Wanted: the plate that presses one side of a carton in a robot's clamp. The datum is the middle of its row of fixing screws, on the face toward the carton.

- It is fixed to the outer face of an upright plate by M8 screws at ±90 and ±130 mm.
- A rubber pad, 320 mm wide and 3 mm thick, covers it from 17 to 276 mm down. It is glued, and held by M6 countersunk screws at ±140 mm, 37 and 258 mm down.
- Gussets stand at 60 to 70 and 150 to 160 mm on either side, and reach 12 mm below the datum.
- An air cylinder fills the middle to ±33 mm, and reaches 10 mm down.
- A slide lies 58 mm above.
- Grip: 1,050 N, at worst all on the pad's lower edge.
- Every kilogram here comes off the payload.
- Make 600 a year.

The jaw is a cantilever that hangs from four screws, and gussets and cylinder leave little room for its root. Two ears, 74 mm wide, rise between the gussets with 3 mm to spare on each side. Between the ears the top edge stays 7 mm below the cylinder.

The worst grip acts on the pad's lower edge, 276 mm below the screws: 290 N m. At the screw row the two ears, less their 9 mm holes, have 2 × 56 mm of width. At 10 mm thick that gives about 155 MPa, which 6061-T6 carries; 8 mm would give about 240 MPa, close to its yield.

Six windows of 84 × 36 mm save 0.5 kg and leave a jaw of about 2 kg. Two 32 mm legs reach 41 mm below the pad.

The plate is laser cut, then drilled in a jig. The pad's screws are tapped into the jaw, with a small countersink on the carton side. It is anodised.

CAD program (FreeCAD, mm):

```python
"""Far jaw. The origin lies 206 above the middle of the row of fixing screws, on the face toward the carton; y points up, and z away from the carton."""

import math
import FreeCAD as App
import Part
from FreeCAD import Vector

CLEAR = {3: 3.4, 4: 4.5, 5: 5.5, 6: 6.6, 8: 9, 10: 11, 12: 13.5, 16: 17.5, 24: 26}


def outline(corners, radius):
    """A polygon with its corners rounded to that radius."""
    points = [Vector(x, y, 0) for x, y in corners]
    arcs = []
    for i, p in enumerate(points):
        a = (points[i - 1] - p).normalize()
        b = (points[(i + 1) % len(points)] - p).normalize()
        half_angle = a.getAngle(b) / 2
        reach = radius / math.tan(half_angle)
        middle = p + (a + b).normalize() * (radius / math.sin(half_angle) - radius)
        arcs.append((p + a * reach, middle, p + b * reach))
    edges = []
    for i, (start, middle, end) in enumerate(arcs):
        edges.append(Part.Arc(start, middle, end).toShape())
        edges.append(Part.LineSegment(end, arcs[(i + 1) % len(arcs)][0]).toShape())
    return Part.Face(Part.Wire(edges))


JAW_T = 10
JAW_W = 320
JAW_TOP = -223
JAW_BOTTOM = -523
WINDOW_X, WINDOW_W = 72, 84
EAR_SCREWS = [(side * x, -206) for side in (-1, 1) for x in (90, 130)]

windows = (-265, -332, -399)  # heights of their middles
window_h = 36
end = -482  # of the pad
legs = 32  # width of the two that reach on below it
pad_screws = [(x, z) for x in (-140, 140) for z in (JAW_TOP - 20, end + 18)]
pad_screw_d, pad_screw_sink = 6, 7.44

leg = [(JAW_W / 2 - legs, z) for z in (end, JAW_BOTTOM)]
half = [*leg, (JAW_W / 2, JAW_BOTTOM), (JAW_W / 2, JAW_TOP), (147, JAW_TOP), (147, -200), (110, -152), (73, -200), (73, JAW_TOP)]

thickness = Vector(0, 0, JAW_T)
piece = outline(half + [(-x, z) for x, z in half[::-1]], 3).extrude(thickness)

cuts = []
w, h = WINDOW_W / 2, window_h / 2
window = outline([(-w, -h), (w, -h), (w, h), (-w, h)], 5).extrude(thickness)
for x in (-WINDOW_X, WINDOW_X):
    for z in windows:
        cuts.append(window.translated(Vector(x, z, 0)))

# jaw screws
for x, y in EAR_SCREWS:
    cuts.append(Part.makeCylinder(CLEAR[8] / 2, JAW_T, Vector(x, y, 0)))

# pad screws
r, sink_r = pad_screw_d / 2, pad_screw_sink / 2
for x, y in pad_screws:
    cuts.append(Part.makeCylinder(r, JAW_T, Vector(x, y, 0)))
    cuts.append(Part.makeCone(sink_r, r, sink_r - r, Vector(x, y, 0)))

result = piece.cut(cuts)
Part.show(result)
```
